A toy robot spins on an upright shaft that also moves down by 6 mm while it turns. Wanted: the gear that turns this shaft but stays at its own height. Distances are downward from the axis of the crown wheel that drives it.

- Crown wheel: 15 teeth, module 0.8, cut for 12 teeth with 20° and a shift of +0.2; teeth at 5.9 to 7.1 mm.
- Shaft: hexagon, 3.1 mm across flats, whose lower end is at 10.5 mm, or 16.5 when the shaft is down. Below that it is round, 3 mm. The gear is put on from this end.
- Bearing: two split ribs of 5.8 mm bore, between 8.0 and 12.8 mm.
- A fixed rib above, at 4.8 mm, and a wall 5.9 mm behind the shaft's axis.
- 41 N mm at most, 82 rpm, light grease. 200,000 a year.

The gear has to slide on the shaft yet run in a fixed bearing, so it needs a shaped bore and a round hub. Twelve teeth of module 0.8 follow from the crown wheel. Their tips reach 5.7 mm from the axis, 0.2 mm short of the wall.

The toothed part is 2.8 mm high. It sits between the bearing's top and the upper rib with 0.4 mm of play in all. The hub below is about 5.6 mm across, passes through both bearing ribs, and is put in from the side before they close.

The hexagonal bore is 3.24 to 3.4 mm across flats, tapered for the mould's core, so the 3.1 mm shaft slides freely. With the shaft fully up, about 5 mm of hexagon still engages. The hub's wall is 0.8 mm at the corners. A 45° lead-in at the top takes the shaft's end.

Injection-moulded acetal slides on steel with little grease.

The part in build123d (millimetres):

```python
"""Shaft gear. Drawn on the spin axis, z up. The crown wheel's axis is at z = 56."""

import math
from build123d import *

PIN_DRAFT = 0.6
SHAFT_HEX = 3.1
MODULE = 0.5
PRESSURE_ANGLE = 20
BACKLASH = 0.1
CROWN_MODULE = 0.8
SPIN_CROWN_TEETH = 15
SHAFT_TEETH = 12
CAM_PINION_TEETH = 10
SPIN_AT = (0, 56)


def toward(start, distance, angle):
    return start[0] + distance * math.cos(math.radians(angle)), start[1] + distance * math.sin(math.radians(angle))


def pitch_r(teeth, module=MODULE):
    return module * teeth / 2


SPIN_CROWN_R = pitch_r(SPIN_CROWN_TEETH, CROWN_MODULE)
SHAFT_GEAR_Z = SPIN_AT[1] - SPIN_CROWN_R
SADDLE_Z = (SHAFT_GEAR_Z - 6.8, SHAFT_GEAR_Z - 2)
CUT = Mode.SUBTRACT


def rod(at, d, start, end, draft=0):
    """A round pin along y through (x, z), d across at its start. A positive draft narrows it."""
    plane, length = Plane((at[0], start, at[1]), x_dir=(0, 0, 1), z_dir=(0, end - start, 0)), abs(end - start)
    return Solid.make_cone(d / 2, d / 2 - length * math.tan(math.radians(draft)), length, plane) if draft else Solid.make_cylinder(d / 2, length, plane)


def tooth_angle(teeth, shift, r, module):
    """Half the angle that an involute tooth spans at the radius r, in radians."""
    pressure = math.radians(PRESSURE_ANGLE)
    roll = math.acos(min(pitch_r(teeth, module) * math.cos(pressure) / r, 1))
    play = BACKLASH * (0.4 if shift > 0 else 1.2) / module
    return (math.pi / 2 + 2 * shift * math.tan(pressure) - play) / teeth + math.tan(pressure) - pressure - math.tan(roll) + roll


def teeth_ring(teeth, shift, start, end, phase=0, module=MODULE):
    """A spur gear between two heights, with a tooth on the angle phase."""
    tip = pitch_r(teeth, module) + module * (shift + (0.9 if teeth > CAM_PINION_TEETH else teeth / 12))
    root = pitch_r(teeth, module) + module * (shift - 1.25)
    base = max(pitch_r(teeth, module) * math.cos(math.radians(PRESSURE_ANGLE)), root)
    radii = [root, (base + tip) / 2 if base - root < 0.15 else base + 0.2, tip]
    edges = []
    for k in range(teeth):
        flank = lambda way, n=k: [Vector(*toward((0, 0), r, phase + n * 360 / teeth + way * math.degrees(tooth_angle(teeth, shift, r, module))), start) for r in radii]
        edges += [Edge.make_three_point_arc(*flank(-1)), Edge.make_line(flank(-1)[-1], flank(1)[-1]), Edge.make_three_point_arc(*flank(1)[::-1]), Edge.make_line(flank(1)[0], flank(-1, k + 1)[0])]
    return Solid.extrude(Face(Wire(edges)), (0, 0, end - start))


SHAFT_SHIFT = 0.2


def tube(d, start, end, draft=0):
    """A round body on the z axis, d across at its start. A positive draft narrows it."""
    return rod((0, 0), d, start, end, draft).rotate(Axis.X, 90)


SHAFT_HUB_D, SHAFT_GEAR_FACE = 5.6, (SHAFT_GEAR_Z - 1.8, SHAFT_GEAR_Z + 1)

with BuildPart() as gear:
    add([teeth_ring(SHAFT_TEETH, SHAFT_SHIFT, *SHAFT_GEAR_FACE, 180 / SHAFT_TEETH, CROWN_MODULE), tube(SHAFT_HUB_D + 0.06, SHAFT_GEAR_Z, SADDLE_Z[0] - 0.2, PIN_DRAFT)])
    with BuildSketch(Plane.XY.offset(SADDLE_Z[0] - 1)):
        RegularPolygon(SHAFT_HEX / 2 + 0.16, 6, major_radius=False)
    extrude(amount=12, taper=PIN_DRAFT, mode=CUT)
    add(tube(SHAFT_HEX + 1.6, SHAFT_GEAR_FACE[1] + 0.1, SHAFT_GEAR_FACE[1] - 0.8, 45), mode=CUT)  # lead-in

result = gear.part
```
